An extruder hangs on a robot's tool flange, and this part joins the two. Customers swap tools on site, so the extruder must come off complete, with an ordinary hexagon key.

- Robot side: ISO 9409-1-160-6-M10. That is a Ø100 H7 recess 8 deep, six M10 threads on Ø160 and a Ø10 pin 80 from the axis.
- Extruder side: a plate with a Ø100 bore, whose face lies 102 mm from the robot's flange. Six M10 screws on Ø160 hold it, midway between the robot's six. A Ø10 pin 62 from the axis, in line with the robot's, sets its angle.
- The plate stays on when the tool is changed.
- Worst bending moment: 3 kN m, the wrist's peak.
- Keep it light, as it counts against the payload.
- Room: Ø220.
- 300 a year.

The extruder's plate covers the front, so the robot's screws have to be reached from the side. The part is therefore a spool: two Ø190 flanges, each 20 thick, with a Ø130 neck between them. The 62 mm gap takes an M10x40 screw and its head, 50 long in all, with room for a key.

The neck still has plenty of strength. With a Ø76 bore its modulus is 190,000 mm³, so 3 kN m gives 16 MPa. That allows 6061-T6, turned from hollow bar.

A 6 mm spigot at each end centres the joint: 99.96 toward the robot's H7 recess, 99.8 toward the plate. The pin hole on the robot's side is 10.1, so the pin sets the angle while the spigot centres.

The front flange has six M10 threads right through and six Ø18 holes between them, through which the robot's screws first go in.

CAD program (build123d, mm):

```python
"""Tool adapter."""

import math
from functools import cache
from typing import NamedTuple
from build123d import *

UP, DOWN = Plane.XY, Plane((0, 0, 0), (1, 0, 0), (0, 0, -1))
LEAD = 1  # lead-in chamfer of seats
SLIP, WIDE_SLIP = 0.04, 0.2  # play of a spigot, taken off the shaft; and of a large one in a milled seat
DOWEL = (10, 24)
TAP_DRILL = {3: 2.5, 4: 3.3, 5: 4.2, 6: 5, 8: 6.8, 10: 8.5, 12: 10.2, 16: 14, 20: 17.5}
CLEAR = {3: 3.4, 4: 4.5, 5: 5.5, 6: 6.6, 8: 9, 10: 11, 12: 13.5, 16: 17.5, 20: 22}
CENTRE = ((0, 0),)
SUB = Mode.SUBTRACT


def on(face, x=0, y=0, z=0):
    """The plane that looks the way of face and has its origin at x, y, z."""
    return Plane((x, y, z), face.x_dir, face.z_dir)


def polar(r, angle):
    return r * math.cos(math.radians(angle)), r * math.sin(math.radians(angle))


def ring(count, circle, first=None):
    """Spots spread evenly on a bolt circle, half a step off the x axis unless first is given."""
    return tuple(polar(circle / 2, (180 / count if first is None else first) + 360 * k / count) for k in range(count))


def path(points):
    """The closed run through points as (start, end, arc). A point may end in "C1" for a chamfer or "R5" for a radius; arc is (middle, centre) or None."""
    nodes = []
    for k, point in enumerate(points):
        here, corner = Vector(point[:2]), point[2] if len(point) > 2 else None
        if not corner:
            nodes.append((here, here, None))
            continue
        back, ahead = ((Vector(points[i % len(points)][:2]) - here).normalized() for i in (k - 1, k + 1))
        size, half = float(corner[1:]), math.acos(back.dot(ahead)) / 2
        reach, inward = size if corner[0] == "C" else size / math.tan(half), (back + ahead).normalized()
        centre = here + inward * (size / math.sin(half))
        nodes.append((here + back * reach, here + ahead * reach, (centre - inward * size, centre) if corner[0] == "R" else None))
    run = []
    for (enter, leave, arc), following in zip(nodes, nodes[1:] + nodes[:1]):
        run += [(enter, leave, arc), (leave, following[0], None)]
    return [piece for piece in run if (piece[1] - piece[0]).length > 1e-6]


def outline(points, plane=Plane.XY):
    with BuildSketch(plane) as sketch:
        with BuildLine():
            for start, end, arc in path(points):
                if arc:
                    ThreePointArc(start, arc[0], end)
                else:
                    Line(start, end)
        make_face()
    return sketch.sketch


def turned(profile, plane=UP, spots=CENTRE, mode=Mode.ADD):
    """A profile of (radius, height) revolved about the plane's normal, once at each spot."""
    with BuildPart() as body:
        revolve(outline(profile, Plane.XZ), Axis.Z)
    add([plane.location * Pos(x, y) * body.part for x, y in spots], mode=mode)


def rod(d, z0, z1, bore=0):
    """The profile of a plain cylinder or tube."""
    return [(bore / 2, z0), (d / 2, z0), (d / 2, z1), (bore / 2, z1)]


class Holes(NamedTuple):
    """Drilled holes that start on face. With thread, d is the thread's size and thread its depth; ream gives an H7 hole with a lead-in."""
    face: Plane
    spots: tuple
    d: float
    depth: float
    thread: float = 0
    pitch: float = 0
    ream: bool = False

    @property
    def drill(self):
        if self.ream:
            return self.d - (0.3 if self.d <= 13 else 0.5)
        return (self.d - self.pitch if self.pitch else TAP_DRILL[self.d]) if self.thread else self.d


def clear(face, spots, size, depth):
    return Holes(face, spots, CLEAR[size], depth)


def pinned(face, spots, dowel=DOWEL, spare=0):
    """The holes of dowels; in the piece that is put over them they are spare deeper."""
    return Holes(face, spots, dowel[0], dowel[1] / 2 + spare, ream=True)


def drilled(*patterns):
    for h in patterns:
        r, core = h.d / 2, h.drill / 2
        sized = h.thread or h.ream and h.depth
        step = [(r, -sized), (core, -sized)] if sized else []
        mouth = [(r + LEAD, 0.5), (r + LEAD, 0), (r, -LEAD)] if h.ream else [(r, 0.5)]
        turned([(0, 0.5), *mouth, *step, (core, -h.depth), (0, -h.depth - 0.6 * core)], h.face, h.spots, SUB)


TOOL_RECESS = 100
TOOL_SPOTS = ring(6, 160, 90)
TOOL_PIN = ((80, 0),)
ADAPTER_L = 102
ADAPTER_FLANGE_T = 20
ADAPTER_NECK = (130, ADAPTER_FLANGE_T, ADAPTER_L - ADAPTER_FLANGE_T)  # diameter, from, to: a key reaches the six screws here, so the extruder comes off whole at the ISO flange
BACK_PLATE_PIN_R = 62
ADAPTER_PROFILE = [(38, -6, "C1"), ((TOOL_RECESS - SLIP) / 2, -6, "C1"), ((TOOL_RECESS - SLIP) / 2, 0), (95, 0, "C1"), (95, ADAPTER_L, "C1"), ((TOOL_RECESS - WIDE_SLIP) / 2, ADAPTER_L), ((TOOL_RECESS - WIDE_SLIP) / 2, ADAPTER_L + 6, "C1"),
                   (38, ADAPTER_L + 6, "C1")]
ADAPTER_HOLES = [clear(DOWN, TOOL_SPOTS, 10, ADAPTER_FLANGE_T + 1), Holes(DOWN, TOOL_PIN, 10.1, 14), Holes(on(UP, z=ADAPTER_L), TOOL_SPOTS, 18, ADAPTER_FLANGE_T + 1),
                 Holes(on(UP, z=ADAPTER_L), ring(6, 160, 0), 10, ADAPTER_FLANGE_T + 8, ADAPTER_FLANGE_T + 3), pinned(on(UP, z=ADAPTER_L), ((BACK_PLATE_PIN_R, 0),))]


@cache
def make_tool_adapter():
    with BuildPart() as adapter:
        turned(ADAPTER_PROFILE)
        turned(rod(200, *ADAPTER_NECK[1:], ADAPTER_NECK[0]), mode=SUB)
        drilled(*ADAPTER_HOLES)
    return adapter.part


result = make_tool_adapter()
```
